This pan shuts the greased gears on the left side of a machinery skate off from the floor. From the floor and the skate's turning axis, two gears of 114 mm tip diameter turn 75 mm ahead and 75 mm behind, on axes 67.5 mm high and between 229 and 254 mm out, with 96 mm hubs running inward from them; a web's outer face is 224 mm out, the side plate's outer face 292 mm out with its lower edge at 32 mm, rising from 140 mm behind the axis to 52 mm at the rear plate, and a 10 mm cross plate on the axis comes down to 10 mm. A guard ends 146 mm ahead and a rear plate begins 178 mm behind, floor steps reach 5 mm, and the pan carries only grease and the odd scrape; 300 a year.

The gear tips come down to 10.5 mm and floor steps reach 5 mm, so the pan's floor has to fit between. With 1.5 mm DC01 sheet its underside is at 7.5 mm, which leaves 1.5 mm under the teeth, 1 mm under the cross plate and 2.5 mm over a step. It is cut by laser, folded and powder-coated.

The floor is level for 92 mm ahead of and behind the axis. From there both ends rise at 23.5 degrees, so the pan rides up on a step. It ends 3 mm behind the guard and 1 mm before the rear plate.

The outer wall lies on the outside of the side plate and takes four M4 screws, so the pan comes off without touching the gears.

The inner wall stands between web and gears, 1.5 mm from one and 2 mm from the other. Arches of 50 mm radius clear the hubs by 2 mm, and a 14 mm gap lets the cross plate through.

The model, in CadQuery:

```python
"""Left gear pan. Its outer wall is screwed to the side plate; the inner one is cut round the hubs and the cross plate."""

import math
import cadquery as cq

CLEAR = {3: 3.4, 4: 4.5, 5: 5.5, 6: 6.6, 8: 9, 10: 11}
PLATE = 10
DECK_REAR = 188
REAR_Y = DECK_REAR - PLATE / 2
SIDE_X = 287
GEAR_WEB_X = 219
ARCH_R = 50
ROLLER_D = 135
AXLE_Z = ROLLER_D / 2
AXLE_YS = (-75, 75)
SIDE_FACE = SIDE_X + PLATE / 2
MODULE = 3
WHEEL_TEETH = 36
GUARD_REAR = -146
PAN_T, PAN_R, PAN_GAP, PAN_KNEE, PAN_SLOPE = 1.5, 1.5, 1.5, 92, 23.5  # a pan shuts each greased gear train off from the floor
PAN_LOW = AXLE_Z - MODULE * (WHEEL_TEETH + 2) / 2 - PAN_GAP - PAN_T
PAN_X, PAN_Y = (GEAR_WEB_X + PLATE / 2 + PAN_GAP, SIDE_FACE + PAN_T), (GUARD_REAR + 3, REAR_Y - PLATE / 2 - 1)
PAN_TOP, PAN_SCREW_YS, PAN_SCREW_Z = 46, (-120, -45, 45, 120), 39
AXLES = [(y, AXLE_Z) for y in AXLE_YS]


def both_halves(half):
    """An outline that is symmetric about x = 0, from its half on +x."""
    return [*half, *[(-x, y) for x, y in reversed(half)]]


PAN_SCREWS = [(y, PAN_SCREW_Z) for y in PAN_SCREW_YS]


def on_ramp(y):
    """A point of a gear pan's underside, ahead of its floor or behind it."""
    return y, PAN_LOW + (abs(y) - PAN_KNEE) * math.tan(math.radians(PAN_SLOPE))


bend, half = PAN_T + PAN_R, PAN_KNEE - 2 * PAN_T
foot, end = PAN_LOW + bend + PAN_T, -PAN_Y[0]
width, mid_x = PAN_X[1] - PAN_X[0], (PAN_X[0] + PAN_X[1]) / 2

# floor and ramps, with square-cut ends
slope = math.radians(PAN_SLOPE)
across, up = PAN_T * math.sin(slope), PAN_T * math.cos(slope)
knee = PAN_KNEE - PAN_T * math.tan(slope / 2)
(rear_y, rear_z), (front_y, front_z) = on_ramp(PAN_Y[0]), on_ramp(PAN_Y[1])
ramps = (
    cq.Workplane("YZ", origin=(PAN_X[0] + bend, 0, 0))
    .polyline([
        (rear_y, rear_z), (-PAN_KNEE, PAN_LOW), (PAN_KNEE, PAN_LOW), (front_y, front_z),
        (front_y - across, front_z + up), (knee, PAN_LOW + PAN_T),
        (-knee, PAN_LOW + PAN_T), (rear_y + across, rear_z + up),
    ])
    .close()
    .extrude(width - 2 * bend)
    .edges("|X").edges(">>Z[1]").fillet(PAN_R)
    .edges("|X").edges("<Z").fillet(PAN_R + PAN_T)
)

# trough that bends up into the two walls
hollow = (
    cq.Workplane("XY", origin=(mid_x, 0, PAN_LOW + PAN_T))
    .box(width - 2 * PAN_T, 2 * half, PAN_TOP, centered=(True, True, False))
    .edges("|Y").edges("<Z").fillet(PAN_R)
)
trough = (
    cq.Workplane("XY", origin=(mid_x, 0, PAN_LOW))
    .box(width, 2 * half, foot - PAN_LOW, centered=(True, True, False))
    .edges("|Y").edges("<Z").fillet(PAN_R + PAN_T)
    .cut(hollow)
)

wall = (
    cq.Workplane("YZ")
    .polyline(both_halves([(half, foot), on_ramp(end), (end, PAN_TOP)]))
    .close()
    .extrude(PAN_T)
    .edges("|X").edges(">Z").fillet(3)
)
arches = cq.Workplane("YZ").pushPoints(AXLES).circle(ARCH_R).extrude(PAN_T)
screws = cq.Workplane("YZ").pushPoints(PAN_SCREWS).circle(CLEAR[4] / 2).extrude(PAN_T)
inner_wall = wall.cut(arches).translate((PAN_X[0], 0, 0))
outer_wall = wall.cut(screws).translate((SIDE_FACE, 0, 0))

plate_gap = (
    cq.Workplane("XY", origin=(PAN_X[0], 0, PAN_LOW))
    .box(2 * bend, PLATE + 4, PAN_TOP, centered=(True, True, False))
)
result = trough.union(ramps).union(inner_wall).union(outer_wall).cut(plate_gap)
```
